We need an end piece for a slowly turning aluminium tube shaft. It stops the shaft from sliding endwise and, at one end, carries the magnet that an angle sensor reads.

From the end face of the shaft: the tube is 20 mm outside, reamed to 12.5 mm for a depth of 12 mm. It turns in a plastic bush whose flange, 30 mm across, lies 0.5 mm behind the shaft's end face. The magnet is a disc 6 mm across and 3 mm thick, magnetised across its diameter, and must sit on the axis. The sensor's cover leaves a space 32 mm across that ends 4.5 mm beyond the shaft's end, and nothing may touch it.

Endwise forces are only the shaft's own weight on a slope and light knocks. Damp air. Both ends use the same part: 1,200 a year.

Two jobs meet on one axis, so it is a small turned piece: a spigot to centre it and a head to stop the shaft. I choose 6061 aluminium because it leaves the magnet's field alone, where steel would draw it aside.

The spigot is 12.45 mm across and 10 mm long, which leaves 0.05 mm for adhesive in the reamed bore. Its chamfered end starts easily, and the 2 mm left in the bore takes surplus adhesive.

The head is 26 mm across. It overlaps the tube by 3 mm all round and meets the bush's flange, so the shaft has 0.5 mm of play at each end. At 3 mm thick it stops 1.5 mm short of the sensor, or 1 mm with that play taken up.

The magnet's pocket, 6.1 mm across and 3 mm deep, sinks the magnet flush with the head, with the solid spigot behind it. The spigot is turned first, and the piece is then held on it to cut the head and pocket, which keeps the magnet close to the axis.

The part in FreeCAD (millimetres):

```python
"""Shaft plug. It locates the shaft endwise; the one at the angle sensor's end also holds the magnet."""

import FreeCAD as App
import Part
from FreeCAD import Vector

SHAFT_PLUG = (26, 3, 10)
PLUG_SEAT = (12.5, 12)
MAGNET_SEAT = (6.1, 3)


def rod(d, z0, z1, at=(0, 0)):
    return Part.makeCylinder(d / 2, abs(z1 - z0), Vector(*at, min(z0, z1)))


(d, t, length), spigot = SHAFT_PLUG, PLUG_SEAT[0] / 2 - 0.025
lead_in = Part.makeCone(spigot - 0.6, spigot, 1, Vector(0, 0, -length))
part = lead_in.multiFuse([rod(2 * spigot, 1 - length, 0), rod(d, 0, t)]).removeSplitter()
part = part.cut(rod(MAGNET_SEAT[0], t, t - MAGNET_SEAT[1]))

result = part
Part.show(result)
```
